One piece forms the head and handle of a pocket ratchet wrench, at most 100 mm long and 22 mm wide. Datum: gear axis z, grip along +x, z = 0 at mid-thickness, socket below.

- Gear, from below: hub Ø12.92 up to z 4.85; teeth Ø14.55, top at 2.5; collar Ø14.92, z −3.3 to −2.3. Side thrust 10.4 kN.
- Retaining ring under the collar: 0.76 thick, Ø15.85 free; lugs at ±22° reach radius 9.9.
- Pawl, z −2.1 to 2.5: back radius 4.65. It wedges on a round wall of radius 5.2 about x = 6.
- Dust cap below the pawl: 0.76 thick, radius 5.62 about x = 6; slides in along +x.
- Lever at x = 12.3, from above: stem Ø4.88 down to −3.75; disc Ø5.8 from 3.2 up; arm 7.7 long, 2.2 wide, stopped at ±45°. Its Ø2.4 plunger, at z 0.2, reaches 3.85 toward the gear.
- 50 N m, pulled at x = 70.
- Oil, damp; 8,000 a year.

Bending decides the material. At the first grip groove, x = 35.4, a core of 3.3 mm radius takes 24.7 N m, or 880 MPa. I forge the body in 42CrMo4 and harden it to about 48 HRC. Chrome plate keeps off rust. At 8,000 a year dies pay for the curved grip, and the parting lies on the middle plane.

The head is 19.3 mm wide. At mid-height that leaves 2.2 mm of wall round the 14.8 mm gear bore, and about 1.1 mm at the ring's 15.7 mm groove. The hub runs in a ground 13 mm bore and the collar in a ground 15 mm one, so the teeth stay clear of their bore.

The rooms inside are round or round-ended, so that end mills and slotting cutters reach them. The pawl's pocket opens downward, and an undercut widens its opening into the lever's 5 mm bore so that the plunger can swing. On top, a flat at z = 2.8 clears the arm, and its side walls stop it. The neck is 7.6 mm thick and swells to a grip 12.6 mm wide.

The model, in CadQuery:

```python
"""Body."""

from math import cos, radians, sin, sqrt, tan

import cadquery as cq

LENGTH = 90
HEAD_W = 19.3
HEAD_T = 9.5
HEAD_R, TOP, END = HEAD_W / 2, HEAD_T / 2, LENGTH - HEAD_W / 2
BARREL, TAPER, HEAD_EDGE = 0.9, 11, 0.5  # bulge of the head's sides, angle of its flanks, radius of its edges
NECK_R, NECK_X, FLARE_R, END_R, ROUND = 3.8, 27, 22, 1.8, sqrt(0.5)
GRIP = [  # x, half width, half height, fullness
    (NECK_X, NECK_R, NECK_R, ROUND), (32, NECK_R, NECK_R, ROUND), (38, 4, 3.95, 0.72), (44, 4.7, 4.3, 0.8), (50, 5.5, 4.6, 0.95),
    (56, 6.1, 4.75, 1.1), (62, 6.3, 4.8, 1.2), (68, 6.2, 4.7, 1.2), (74, 5.7, 4.35, 1.15), (END, 4.8, 3.7, 1.05)]
ARC_POINTS = 16  # points on each quarter of a grip section
GROOVE_X, GROOVE_PITCH, GROOVE_R, GROOVE_RUN_OUT = 35.4, 3.3, 0.8, 0.75  # the grooves rise out of the neck, and end in points
GROOVE_ARCS = [(4.1, 4.1), (4.3, 4.25), (4.7, 4.45)]  # half axes of each groove's centre line
PANELS = [(45, 54.7), (55.5, 68.5), (69.3, 77.5)]  # from x to x; the same on the underside
PANEL_R, PANEL_FLOOR, PANEL_TILT, PANEL_END_R = 8, 4.6, 0.8, 1
STEP_R, FLAT_END_R, FLAT_Z, COVE_R = 16.5, 23.5, 2.8, 3.05  # the flat under the thumb arm, between two coves
HUB_BORE, LEVER_X, LEVER_SEAT = 13, 12.3, 6
SEAT_Z, STEM_BORE, STEM_FLOOR = 3.2, 5, -3.9  # the floor under the lever's disc, and the bore of its stem
GEAR_BORE, COLLAR_BORE, ROOF, ROOF_R = 14.8, 15, 2.6, 0.38  # the gear runs on hub and collar, and its teeth stay clear
POCKET_X, POCKET_R = 6, 5.2  # the pawl's crescent pocket: it thrusts at 42 degrees, under the 45 at which the teeth would climb
THROAT_X, THROAT_D, THROAT_RUN, THROAT_H = 9.6, 6, 1, 2.8  # the undercut in which the plunger swings
SLOT_W, RING_SLOT_D, RING_SLOT_Z = 0.85, 15.7, -4.15  # the ring's groove, as deep as DIN 472 asks for this bore
CAP_SLOT_R, CAP_SLOT_Z, CAP_RUN_IN = POCKET_R + 0.5, -2.9, 1.5  # the groove round the pocket into which the dust cap slides
COLLAR_T = 1
RELIEF_W = 0.5
COLLAR_Z = RING_SLOT_Z + SLOT_W
DRUM_Z = COLLAR_Z + COLLAR_T + RELIEF_W
THROW = 45
ARM_L = 7.7
ARM_W = 2.2
PLUNGER_Z = 0.2


def polar(r, angle):
    return cq.Vector(r * cos(radians(angle)), r * sin(radians(angle)), 0)


def head_outline(z):
    """A round nose and two straight flanks, at height z of the barrelled sides."""
    r = HEAD_R - BARREL * (z / TOP) ** 2
    start = polar(r, 90 - TAPER)
    end = start + polar(NECK_X, -TAPER)
    return (
        cq.Workplane("XY", origin=(0, 0, z))
        .moveTo(start.x, start.y)
        .threePointArc((-r, 0), (start.x, -start.y))
        .lineTo(end.x, -end.y)
        .lineTo(end.x, end.y)
        .close()
        .val()
    )


def grip_section(x, w, h, fullness):
    """Four conic arcs: an ellipse at a fullness of ROUND, squarer above it."""
    arc = []  # the first quarter, at unit size
    for k in range(ARC_POINTS):
        angle = radians(45 * k / ARC_POINTS)
        s, c = sin(angle), sin(radians(45) - angle)
        first, corner, last = c * c, 2 * fullness * s * c, s * s
        total = first + corner + last
        arc.append(((first + corner) / total, (corner + last) / total))
    points = [(w * y, h * z) for y, z in arc]
    points += [(-w * z, h * y) for y, z in arc]
    points += [(-w * y, -h * z) for y, z in arc]
    points += [(w * z, -h * y) for y, z in arc]
    return (
        cq.Workplane("YZ", origin=(x, 0, 0))
        .spline(points, periodic=True, parameters=list(range(len(points) + 1)), makeWire=True)
        .val()
    )


def make_forging(stock=0):
    """The body's outside, with stock on both faces of the head."""
    head = (
        cq.Workplane(obj=cq.Solid.makeLoft([head_outline(z) for z in (-TOP - stock, 0, TOP + stock)]))
        .faces("|Z").edges("not >X").fillet(HEAD_EDGE)
        .union(cq.Workplane("XY", origin=(NECK_X, 0, 0)).box(HEAD_T, HEAD_T, HEAD_T - 1))  # the flanks leave the neck whole
    )
    grip = (
        cq.Workplane(obj=cq.Solid.makeLoft([grip_section(*row) for row in GRIP]))
        .faces(">X").edges().fillet(END_R)
    )

    hollows = []  # three grooves and three dished panels
    for k, (w, h) in enumerate(GROOVE_ARCS):
        x = GROOVE_X + k * GROOVE_PITCH
        side = w + GROOVE_RUN_OUT
        path = cq.Workplane("YZ", origin=(x, 0, 0)).spline(
            [(side, 0), (w * ROUND, h * ROUND), (0, h), (-w * ROUND, h * ROUND), (-side, 0)]
        )
        start = cq.Plane(path.val().startPoint(), (1, 0, 0), path.val().tangentAt(0))
        hollows.append(cq.Workplane(start).circle(GROOVE_R).sweep(path))
    tilt = tan(radians(PANEL_TILT))
    trough = cq.Plane((0, 0, PANEL_FLOOR + PANEL_R), (tilt, 0, 1), (1, 0, -tilt))
    for x0, x1 in PANELS:
        hollows.append(
            cq.Workplane(trough).workplane(offset=x0)
            .circle(PANEL_R).extrude(x1 - x0)
            .edges("%CIRCLE").fillet(PANEL_END_R)
        )

    # the hollow flare from the head's shoulders to the neck
    centre = cq.Vector(NECK_X, NECK_R + FLARE_R, 0)
    middle, shoulder = centre + polar(FLARE_R, -115), centre + polar(FLARE_R, -140)
    forging = (
        cq.Workplane("XY")
        .moveTo(NECK_X, NECK_R)
        .threePointArc((middle.x, middle.y), (shoulder.x, shoulder.y))
        .lineTo(-HEAD_W, shoulder.y)
        .lineTo(-HEAD_W, 0)
        .lineTo(NECK_X, 0)
        .close()
        .revolve(360, (0, 0, 0), (1, 0, 0))
        .intersect(head)
        .union(grip, tol=1e-4)
    )
    for hollow in hollows:
        forging = forging.cut(hollow).cut(hollow.mirror("XY"))
    return forging


body = make_forging()

# Top: the flat, the fan whose walls stop the thumb arm, and the lever's bore
flat = (
    cq.Workplane("XZ")
    .moveTo((STEP_R + FLAT_END_R) / 2, FLAT_Z + COVE_R)
    .slot2D(FLAT_END_R - STEP_R + 2 * COVE_R, 2 * COVE_R)
    .revolve(360, (0, 0, 0), (0, 1, 0))
)
side = polar(ARM_W / 2, THROW + 90)
tip = side + polar(ARM_L, THROW)
fan = (
    cq.Workplane("XY", origin=(LEVER_X, 0, FLAT_Z))
    .polyline([(side.x, side.y), (side.x, -side.y), (tip.x, -tip.y), (ARM_L, 0), (tip.x, tip.y)])
    .close()
    .extrude(TOP)
)
seat = cq.Workplane("XY", origin=(LEVER_X, 0, SEAT_Z)).circle(LEVER_SEAT / 2).extrude(TOP)
stem = cq.Workplane("XY", origin=(LEVER_X, 0, STEM_FLOOR)).circle(STEM_BORE / 2).extrude(TOP - STEM_FLOOR)
body = body.cut(flat).cut(fan).cut(seat).cut(stem)

# Drive side: hub bore, gear bore, pawl pocket, throat, cap groove, collar bore and ring groove
body = body.cut(cq.Workplane("XY").circle(HUB_BORE / 2).extrude(HEAD_T, both=True))
for x, r in ((0, GEAR_BORE / 2), (POCKET_X, POCKET_R)):
    room = (
        cq.Workplane("XY", origin=(x, 0, -TOP))
        .circle(r).extrude(TOP + ROOF)
        .faces(">Z").edges().fillet(ROOF_R)
    )
    body = body.cut(room)
throat = (
    cq.Workplane("XY", origin=(THROAT_X, 0, PLUNGER_Z))
    .slot2D(THROAT_RUN + THROAT_D, THROAT_D, 90)
    .extrude(THROAT_H / 2, both=True)
)
cap_slot = (
    cq.Workplane("XY", origin=(POCKET_X - CAP_RUN_IN / 2, 0, CAP_SLOT_Z))
    .slot2D(CAP_RUN_IN + 2 * CAP_SLOT_R, 2 * CAP_SLOT_R)
    .extrude(SLOT_W)
)
body = body.cut(throat).cut(cap_slot)
for d, z0, z1 in ((COLLAR_BORE, -TOP, DRUM_Z), (RING_SLOT_D, RING_SLOT_Z, COLLAR_Z)):
    body = body.cut(cq.Workplane("XY", origin=(0, 0, z0)).circle(d / 2).extrude(z1 - z0))

result = body
```
